We need the upper housing of a 25.5 N·m servo, which also hangs the whole servo in its frame. Millimetres; z up from its joint face, x from mid-length.

The frame's top lies at z=0, with a 93×46 opening and M6 bolts on 106×29; holes are to be 7.5. Below is a 92×45 case with a 2.2 cord seal within 2.3 of its edge, M3 threads at (±43, ±19.5) and 2 mm dowels standing 4 proud at (-12, 17.8) and (10.5, -17.8). Gears fill the space up to z=18.3, the largest Ø37.2 at x=-24.

Seats start at z=19: a 28×8 bearing at x=-24 (1.55 kN sideways), a Ø9×6 bush at x=0 (1.1 kN) and a Ø6×4.5 bush at x=20 (0.45 kN). The 12 mm shaft leaves through an 18×3 lip seal; a rotating hub passes at z=31.5 and takes 510 N sideways at z=44.5. Outdoor use, IP67, 800 a year.

All three upper seats must stand over their partners below, so I cut them in one clamping, from the inside, with the two dowel holes. The cover is milled from 6061-T6.

Tipped by the side load, a frame bolt sees about 510 × 0.0445 / (2 × 0.029) = 391 N, which plain 5 mm flanges carry.

The walls are 2.5 mm, which leaves 0.9 mm between the large gear's tips and the end wall. They pass closest to the land round the dowel at x=-12, with 0.57 mm. Only the middle rises to 28.5 mm, where the bearing and bushes need depth; the ends stay at 21.5 mm to save metal. Between the seats the roof is pocketed to 1.8 mm, with 3 mm ribs joining the bosses.

The bearing is pressed in from below against a shoulder relieved to 24 mm, so that only its outer ring touches. A 20 mm collar takes the lip seal from outside and ends at z = 31.1, 0.4 mm under the hub. The corner screws stand in notches, outside the cord seal.

The part in FreeCAD (millimetres):

```python
"""Gear cover."""

import math
import FreeCAD as App
import Part
from FreeCAD import Vector

LENGTH, WIDTH, CORNER_R = 92, 45, 3
COVER_H = 28.5
COLLAR_H = 2.6
CHAMFER, EDGE_BREAK, LEAD_IN = 1, 0.5, 0.3
SCREW_X, SCREW_Y = LENGTH / 2 - CORNER_R, WIDTH / 2 - CORNER_R
CORNER_SCREWS = [(sx * SCREW_X, sy * SCREW_Y) for sx in (-1, 1) for sy in (-1, 1)]
NOTCH_R = 3.2  # round the heads of the corner screws
M2 = 2
M2_5 = 2.5
M3 = 3
CLEARANCE = {M2: 2.2, M2_5: 2.9, M3: 3.4}
DRILL_POINT = 140
OUTPUT_X = -24
MIDDLE_X = OUTPUT_X + 24
MOTOR_X = MIDDLE_X + 20  # the 6 mm bush
FLANGE_SPAN, FLANGE_T, FLANGE_R = 120, 5, 2
MOUNT_PITCH_X, MOUNT_PITCH_Y, MOUNT_D = 106, 29, 7.5
LEDGE_H, COVER_SCREW_SEAT = 21.5, 17.5
CROWN_HALF, CROWN_BLEND = 24.3, 3  # the raised top has the full width over this half length
CROWN_NEAR_R, CROWN_FAR_R, CROWN_FAR_X = 20.5, 22.5, 15.8
LEDGE_CHAMFER_END, FLANGE_CHAMFER_END, CHAMFER_TIP = 27, 48, 0.5  # the chamfers run out in a cone
COLLAR_D, PIN_BOSS_X, PIN_BOSS_D, PIN_BOSS_H = 20, -1, 14, 1
COVER_WALL, CROWN_WALL, BOSS_FACE = 2.5, 1.8, 19
COVER_BEARING_BOSS_D, BUSH_BOSS_WALL, COVER_RIB, COVER_POCKET_R = 33, 2.5, 3, 3.3
SEAL_D, SEAL_W, SHAFT_HOLE_D = 18, 3, 14  # radial shaft seal 12 x 18 x 3, pressed in from outside, flush with the collar
UPPER_RELIEF_D = 24
RING_RELIEF = 0.3
DOWEL_L = 8
DOWEL_LAND_R = 2.3
DOWELS = [(-12, 17.8), (10.5, -17.8)]  # the cover goes on one way only
DOWEL_DRILL_D, REAM_RUN_OUT, DOWEL_SLIP_D = 1.85, 0.7, 2.02  # the dowels are tight in the case and slide in the cover
GASKET_INSET = 2.3
GASKET_CUT = 8.9
PRESS = 0.02
REAM_STOCK = 0.2
REAM_STOP = 0.5
MIDDLE_BUSH, FAR_BUSH = (9, 6.8), (6, 5.3)  # outside, seat_depth
UPPER_BEARING_D, UPPER_BEARING_W = 28, 8
UP = Vector(0, 0, 1)


def chamfer_at(shape, z, size):
    """Chamfer all the edges that lie at height z."""
    return shape.makeChamfer(size, [e for e in shape.Edges if abs(e.CenterOfMass.z - z) < 1e-3])


def rounded_box(length, width, height, radius):
    box = Part.makeBox(length, width, height, Vector(-length / 2, -width / 2, 0))
    return box.makeFillet(radius, [e for e in box.Edges if e.BoundBox.ZLength > height / 2])


def disc(x, y, radius):
    circle = Part.makeCircle(radius, Vector(x, y, 0))
    circle.rotate(Vector(x, y, 0), UP, 180)  # starts on the side of the rib
    return Part.Face(Part.Wire([circle]))


def with_corners(cores, z, top):
    """Pockets from z to top, each swept by a cutter whose centre stays within its core."""
    pockets = []
    for core in cores:
        outline = core.makeOffset2D(COVER_POCKET_R).Faces[0]
        pockets.append(outline.extrude(UP * (top - z)).translated(UP * z))
    return pockets


def drilled(*steps, point=True):
    """The room of a hole that goes down from z = 0: lead-in chamfer, (diameter, depth) steps, and the drill's point."""
    rim, top = [(0, 0), (steps[0][0] + 2 * LEAD_IN, 0)], LEAD_IN
    for d, depth in steps:
        rim += [(d, -top), (d, -depth)]
        top = depth
    tip = steps[-1][0] / 2 / math.tan(math.radians(DRILL_POINT / 2)) if point else 0
    rim += [(0, -top - tip), (0, 0)]
    section = Part.Face(Part.makePolygon([Vector(d / 2, 0, z) for d, z in rim]))
    return section.revolve(Vector(0, 0, 0), UP, 360)


def pin_seat(d, foot):
    return drilled((d, foot - REAM_STOP), (d - REAM_STOCK, foot), point=False)


def from_below(hole, x, y, z=0):
    return hole.rotated(Vector(0, 0, 0), Vector(1, 0, 0), 180).translated(Vector(x, y, z))


def octagon(inset):
    """The case's outline, set in and cut across the corners to pass inside the screws."""
    cut = GASKET_CUT - (inset - GASKET_INSET) * (2 - math.sqrt(2))
    x, y = LENGTH / 2 - inset, WIDTH / 2 - inset
    points = [
        (x, y - cut), (x - cut, y), (cut - x, y), (-x, y - cut),
        (-x, cut - y), (cut - x, -y), (x - cut, -y), (x, cut - y),
    ]
    return Part.Face(Part.makePolygon([Vector(px, py, 0) for px, py in points + points[:1]]))


def corner_notches():
    reach = 2 * CORNER_R
    size = 2 * (reach + NOTCH_R)
    notch = rounded_box(size, size, LEDGE_H, NOTCH_R)
    return [
        notch.translated(Vector(x + math.copysign(reach, x), y + math.copysign(reach, y), COVER_SCREW_SEAT))
        for x, y in CORNER_SCREWS
    ]


def crown_end(x, r, side):
    """The points of an end's three arcs, from the +y side to the -y side."""
    blend_x = side * (CROWN_HALF + CROWN_BLEND)
    blend_y = math.sqrt((r + CROWN_BLEND) ** 2 - (blend_x - x) ** 2)
    run = math.sqrt(CROWN_BLEND**2 - (blend_y - WIDTH / 2) ** 2)
    centre = Vector(blend_x, blend_y, 0)
    corner = Vector(blend_x - side * run, WIDTH / 2, 0)
    touch = Vector(x, 0, 0) + (centre - Vector(x, 0, 0)) * (r / (r + CROWN_BLEND))
    across = (corner - centre) + (touch - centre)
    middle = centre + across * (CROWN_BLEND / across.Length)
    low_side = [Vector(p.x, -p.y, 0) for p in (touch, middle, corner)]
    return [corner, middle, touch, Vector(x + side * r, 0, 0)] + low_side


def crown_outline():
    """The raised top: full width in the middle, with an arc at each end."""
    near = crown_end(OUTPUT_X, CROWN_NEAR_R, -1)
    far = crown_end(CROWN_FAR_X, CROWN_FAR_R, 1)[::-1]
    edges = []
    for points, following in (near, far), (far, near):
        edges += [Part.Arc(*points[i:i + 3]).toShape() for i in (0, 2, 4)]
        edges.append(Part.LineSegment(points[-1], following[0]).toShape())
    return Part.Face(Part.Wire(edges))


def dowel_lands():
    return [disc(x, y, DOWEL_LAND_R + COVER_POCKET_R) for x, y in DOWELS]


def gear_room():
    core = octagon(COVER_WALL + COVER_POCKET_R).cut(dowel_lands())
    return with_corners(core.Faces, 0, BOSS_FACE)


def crown_pockets():
    """Lightening pockets between the bosses of the bearing and the two bushes."""
    left = DOWELS[0][0] + COVER_POCKET_R
    y = WIDTH / 2 - COVER_WALL - COVER_POCKET_R
    far_r = CROWN_FAR_R - CROWN_WALL - COVER_POCKET_R
    right = CROWN_FAR_X + math.sqrt(far_r**2 - y**2)
    sides = Part.makePolygon([Vector(right, y, 0), Vector(left, y, 0), Vector(left, -y, 0), Vector(right, -y, 0)])
    end = Part.Arc(Vector(right, -y, 0), Vector(CROWN_FAR_X + far_r, 0, 0), Vector(right, y, 0)).toShape()
    room = Part.Face(Part.Wire(sides.Edges + [end]))

    kept = dowel_lands()
    kept.append(disc(OUTPUT_X, 0, COVER_BEARING_BOSS_D / 2 + COVER_POCKET_R))
    for x, (outside, seat_depth) in (MIDDLE_X, MIDDLE_BUSH), (MOTOR_X, FAR_BUSH):
        kept.append(disc(x, 0, outside / 2 + BUSH_BOSS_WALL + COVER_POCKET_R))
    rib = COVER_RIB + 2 * COVER_POCKET_R
    kept.append(Part.makePlane(MOTOR_X - OUTPUT_X, rib, Vector(OUTPUT_X, -rib / 2, 0)))
    kept.append(Part.makePlane(rib, WIDTH, Vector(MIDDLE_X - rib / 2, -WIDTH / 2, 0)))
    return with_corners(room.cut(kept).Faces, BOSS_FACE, COVER_H - CROWN_WALL)


def chamfered_slab(length, radius, height, chamfer_end):
    """A slab whose top edge is chamfered, except along the sides within chamfer_end of the middle."""
    depth = CHAMFER + CHAMFER_TIP
    slab = chamfer_at(rounded_box(length, WIDTH, height, radius), height, CHAMFER)
    middle = Part.makeBox(2 * chamfer_end, WIDTH, height, Vector(-chamfer_end, -WIDTH / 2, 0))
    slab = slab.fuse(middle).removeSplitter()
    for x in (-chamfer_end, chamfer_end):
        for y in (-WIDTH / 2 - CHAMFER_TIP, WIDTH / 2 + CHAMFER_TIP):
            slab = slab.cut(Part.makeCone(0, depth, depth, Vector(x, y, height - depth)))
    return slab


# Raised top with the output collar and the boss over the middle pin
cover = chamfer_at(crown_outline().extrude(UP * COVER_H), COVER_H, CHAMFER)
pin_boss = Part.makeCylinder(PIN_BOSS_D / 2, PIN_BOSS_H, Vector(PIN_BOSS_X, 0, COVER_H))
collar = Part.makeCylinder(COLLAR_D / 2, COLLAR_H, Vector(OUTPUT_X, 0, COVER_H))
collar = chamfer_at(collar, COVER_H + COLLAR_H, LEAD_IN)
cover = cover.fuse([pin_boss, collar]).removeSplitter()

# Body up to the ledges, and the flanges
cover = cover.fuse(chamfered_slab(LENGTH, CORNER_R, LEDGE_H, LEDGE_CHAMFER_END)).removeSplitter()
cover = cover.fuse(chamfered_slab(FLANGE_SPAN, FLANGE_R, FLANGE_T, FLANGE_CHAMFER_END)).removeSplitter()
cover = cover.cut([
    Part.makeCylinder(MOUNT_D / 2, FLANGE_T, Vector(sx * MOUNT_PITCH_X / 2, sy * MOUNT_PITCH_Y / 2, 0))
    for sx in (-1, 1) for sy in (-1, 1)
])

# Corner screws
cover = cover.cut(corner_notches())
cover = cover.cut([
    Part.makeCylinder(CLEARANCE[M3] / 2, COVER_SCREW_SEAT, Vector(x, y, 0)) for x, y in CORNER_SCREWS
])

# Room for the gears
cover = cover.cut(gear_room())
cover = cover.cut(crown_pockets()).removeSplitter()

# Seats of the upper bearing, the shaft seal, the bushes and the dowels
to_top = COVER_H + COLLAR_H - BOSS_FACE
bearing_seat = drilled(
    (UPPER_BEARING_D - PRESS, UPPER_BEARING_W),
    (UPPER_RELIEF_D, UPPER_BEARING_W + RING_RELIEF),
    (SHAFT_HOLE_D, to_top),
    point=False,
)
cover = cover.cut(from_below(bearing_seat, OUTPUT_X, 0, BOSS_FACE))
seal_seat = drilled((SEAL_D, SEAL_W), point=False)
cover = cover.cut(seal_seat.translated(Vector(OUTPUT_X, 0, COVER_H + COLLAR_H)))
for x, (outside, seat_depth) in (MIDDLE_X, MIDDLE_BUSH), (MOTOR_X, FAR_BUSH):
    cover = cover.cut(from_below(pin_seat(outside, seat_depth), x, 0, BOSS_FACE))
depth = DOWEL_L / 2 + EDGE_BREAK
dowel_hole = drilled((DOWEL_SLIP_D, depth), (DOWEL_DRILL_D, depth + REAM_RUN_OUT))
for x, y in DOWELS:
    cover = cover.cut(from_below(dowel_hole, x, y))

result = cover.removeSplitter()
Part.show(result)
```
